A second level for about 1 kg of electronics is needed inside a closed robot box, 60 a year. From the middle of the box's underside (x along, y rearward), its underside lies at z = 66.5 on two ribs, with M4 threads at x = ±40, y = ±80, and on two M4 spacers at x = 252, y = −35 and 95. It carries a contactor (0; 55±19), an inclinometer (0; −70±15), a converter (115±45; −73) and a receiver (215±22; −76), all with M4 threads, and a circuit board on four M3 standoffs at x = 96 and 234, y = −20 and 79. Cable bundles rise near (12; −15), (70; −25) and (70; 95); a battery taller than this level stands left of x = −52, and the walls stand at x = 268, y = −116 and y = 117.

Since ribs and spacers already hold it at six points, a flat sheet is enough and no bend is needed. I laser it from 1.5 mm 5052 and leave it bare, because the box is closed.

It runs from x = −48, 4 mm clear of the battery, to 260, and 105 mm to each side of the middle. That leaves room at the walls for cables and for lifting it out with everything mounted on it.

The units are screwed from below through 4.5 mm holes before the deck goes in. The board's standoffs are pressed into 4.2 mm holes, so nobody has to hold a nut under the deck. Two 30 mm holes and one of 14 mm let the cables up where they arrive. The corners have a radius of 5 mm, so that they don't cut cables. That alone leaves the laser's edges sharp, so the outline and the three cable holes are rounded by hand, by about 0.4 mm on both faces; the model shows these edges square. The sheet isn't tumbled, because that would round the four 4.2 mm holes too, and the standoffs need the metal at their rims to hold.

The model, in build123d:

```python
"""Deck. x and y start from the middle of the box's underside; z = 0 is the deck's own underside, 66.5 above the box's."""

from functools import cache
from math import hypot
from build123d import *

def pair(half):
    return -half, half


def grid(first, second):
    return [(u, v) for u in first for v in second]


def middle(span):
    return (span[0] + span[1]) / 2


def size(span):
    return span[1] - span[0]


METRIC = {3: (0.5, 3.4, 5.5, 6.5), 4: (0.7, 4.5, 7, 8), 5: (0.8, 5.5, 8.5, 10), 6: (1, 6.6, 10, 11)}
CLINCH = {3: (4.2, 6.3, 1.5), 4: (5.4, 7.9, 2)}  # hole, body, height
SHEET = 1.5
RIB_X = pair(40)
DECK_SCREW_Y = pair(80)
DECK_X, DECK_HALF, DECK_SPACERS = (-48, 260), 105, grid((252,), (-35, 95))
DECK_CABLE_HOLES = [(12, -15), (70, -25), (70, 95)]
BOARD_AT = (165, 40)
BOARD_HOLES = grid(pair(69), (-60, 39))
DECK_UNITS = {
    "Contactor": ((0, 55), (40, 54, 48), grid((0,), pair(19))),
    "Inclinometer": ((0, -70), (44, 44, 22), grid((0,), pair(15))),
    "Converter": ((115, -73), (110, 54, 25), grid(pair(45), (0,))),
    "Receiver": ((215, -76), (64, 48, 20), grid(pair(22), (0,))),
}
ADD = Mode.ADD
CUT = Mode.SUBTRACT
WAYS = {"+x": (1, 0, 0), "-x": (-1, 0, 0), "+y": (0, 1, 0), "-y": (0, -1, 0), "+z": (0, 0, 1), "-z": (0, 0, -1)}


def spots(way, level, points=((0, 0),)):
    """Places on the face at level that looks along way. A point gives the other two coordinates, in the order x, y, z."""
    k = "xyz".index(way[1])
    return [Location(Plane((*p[:k], level, *p[k:]), x_dir=(0, 1, 0) if k == 0 else (1, 0, 0), z_dir=WAYS[way])) for p in points]


def outline(corners):
    """A sketch through corners (u, v) or (u, v, radius)."""
    with BuildSketch() as sketch:
        Polygon(*[c[:2] for c in corners], align=None)
        for radius in sorted({c[2] for c in corners if len(c) > 2}):
            wanted = [Vector(*c[:2]) for c in corners if c[2:] == (radius,)]
            fillet([v for v in sketch.vertices() if any((v.center() - w).length < 1e-4 for w in wanted)], radius)
    return sketch.sketch


def pad(u, v, radius=0):
    """A rectangle over two spans."""
    with BuildSketch() as sketch:
        with Locations((middle(u), middle(v))):
            RectangleRounded(abs(size(u)), abs(size(v)), radius) if radius else Rectangle(abs(size(u)), abs(size(v)))
    return sketch.sketch


def prism(axis, sketch, span, mode=ADD):
    """Extrudes a sketch along an axis, over a span. It is drawn in the other two coordinates."""
    low, high = sorted(span)
    plane = {"x": Plane.YZ.offset(low), "y": Plane.XZ.offset(-high), "z": Plane.XY.offset(low)}[axis]
    extrude(plane * sketch, amount=high - low, dir=plane.z_dir, mode=mode)


def section(steps):
    """Half the section of a turned piece: (diameter, z), with a chamfer as third or a radius as fourth size."""
    corners = []
    for k, (d, z, *edge) in enumerate(steps):
        if len(edge) == 1:
            for other in steps[k - 1], steps[(k + 1) % len(steps)]:
                du, dv = (other[0] - d) / 2, other[1] - z
                corners.append((d / 2 + du * edge[0] / hypot(du, dv), z + dv * edge[0] / hypot(du, dv)))
        else:
            corners.append((d / 2, z, *edge[1:]))
    return outline(corners)


def turned(*steps, mode=ADD):
    revolve(Plane.XZ * section(steps), Axis.Z, mode=mode)


@cache
def cutter(*steps):
    with BuildPart() as part:
        turned((0, 0), *steps, (0, steps[-1][1]))
    return part.part


def sink(places, *steps):
    """Holes of one shape: (diameter, z) from the mouth down."""
    tool = cutter(*steps)
    with Locations(*places):
        add(tool, mode=CUT)


def drill(places, d, depth):
    sink(places, (d, 0), (d, -depth))


def clear(places, m, depth):
    drill(places, METRIC[m][1], depth)


unit_screws = lambda unit: [(unit[0][0] + u, unit[0][1] + v) for u, v in unit[2]]
DECK_SCREWS = grid(RIB_X, DECK_SCREW_Y)
BOARD_STANDOFFS = [(BOARD_AT[0] + u, BOARD_AT[1] + v) for u, v in BOARD_HOLES]


@cache
def make_deck():
    with BuildPart() as part:
        prism("z", pad(DECK_X, pair(DECK_HALF), 5), (0, SHEET))
        top = lambda points: spots("+z", SHEET, points)
        clear(top(DECK_SCREWS + DECK_SPACERS + [screw for unit in DECK_UNITS.values() for screw in unit_screws(unit)]), 4, SHEET)
        drill(top(BOARD_STANDOFFS), CLINCH[3][0], SHEET)
        drill(top(DECK_CABLE_HOLES[:2]), 30, SHEET)
        drill(top(DECK_CABLE_HOLES[2:]), 14, SHEET)
    return part.part


result = make_deck()
```
